This part carries a tracked flipper's two end axles and takes the torque that swings it. Datum: the swing shaft's axis, with z = 0 at the face where the end axles stop.

The shaft is 20 mm, with two opposite 6 mm keys on the y axis that stand 2.5 mm proud; they pass right through your part. The end axles meet it at x ±146 with 28 mm collars. Their M6 threads lie at x ±149.3. A hub block, 74 × 60, bolts on outside and a flange, 70 × 43, inside, both by four M6 bolts on 56 × 30. The hub block starts at z 8.

The drive gives 90 N m, and its clutch slips at 135; one flipper may get all of it. Treads run 77 mm above and below the centre line. It works in grit and gets scraped. We need eight a year.

At 135 N m, one end axle pushes with 135 / 0.146 = 925 N. That is the load to design for, with the bar's height and the hub given room by the treads.

I use 8 mm 7075 plate, laser-cut to 336 × 48 mm, then drilled in a jig. The bore is reamed and its two keyways broached 2.8 mm deep, because the keys need true flanks. Two 90 × 20 mm slots save weight and leave legs 14 mm high. Each leg takes 462 N: 462 × 45 / 261 = 80 MPa, plus about 34 MPa from bending of the whole bar. That is far below what 7075 bears.

The slots' outer edges are chamfered 1 mm. The end screws are countersunk, so nothing stands out there to catch. Eight 3 mm holes near the ends are drilled in the same jig.

CAD program (CadQuery, mm):

```python
"""Outer bar."""

import cadquery as cq

CLEAR = {2: 2.4, 2.5: 2.9, 3: 3.4, 4: 4.5, 5: 5.5, 6: 6.6}  # ISO 273 clearance holes
SUNK_HEAD = 2.24  # ISO 10642: head over thread diameter
KEY = 6
KEY_WAY = 2.8
LINK = 12.7
FLIPPER_PITCHES = 23
END_X = FLIPPER_PITCHES * LINK / 2  # flipper pivot to each end axle
SHAFT_D = 20
BAR_T = 8
BAR_L, BAR_H, BAR_SLOT, BAR_SLOT_X, BAR_BEVEL = 336, 48, (90, 20), 85, 1
BAR_PINHOLES = [(x, y) for x in (-164, -124, 124, 164) for y in (-19, 19)]
BLOCK_BOLTS = (56, 30)
ECCENTRIC = 3.25  # from an end axle's centre outward to its thread: half a turn about the screw moves the axle 6.5 outward, which takes up 13 of the track's chain
END_SCREW_X = END_X + ECCENTRIC

END_SCREWS = [(-END_SCREW_X, 0), (END_SCREW_X, 0)]

bar = (
    cq.Workplane("XY")
    .box(BAR_L, BAR_H, BAR_T, centered=(True, True, False))
    .edges("|Z")
    .fillet(1)
    .faces(">Z")
    .workplane(origin=(0, 0, BAR_T))
    .pushPoints([(-BAR_SLOT_X, 0), (BAR_SLOT_X, 0)])
    .slot2D(*BAR_SLOT)
    .cutThruAll()
)

# bevel the slots' top edges
bar = (
    bar.faces(">Z")
    .edges()
    .filter(
        lambda e: abs(e.Center().x) < BAR_SLOT_X + BAR_SLOT[0] / 2
        and abs(e.Center().y) < BAR_SLOT[1]
    )
    .chamfer(BAR_BEVEL)
)

result = (
    bar.faces(">Z")
    .workplane(origin=(0, 0, BAR_T))
    # bore for the flipper shaft with its two keyways
    .moveTo(0, 0)
    .circle(SHAFT_D / 2)
    .cutThruAll()
    .moveTo(0, 0)
    .rect(KEY, SHAFT_D + 2 * KEY_WAY)
    .cutThruAll()
    .rarray(*BLOCK_BOLTS, 2, 2)
    .hole(CLEAR[6])
    .pushPoints(BAR_PINHOLES)
    .hole(3)
    .pushPoints(END_SCREWS)
    .cskHole(CLEAR[6], SUNK_HEAD * 6, 90)
)
```
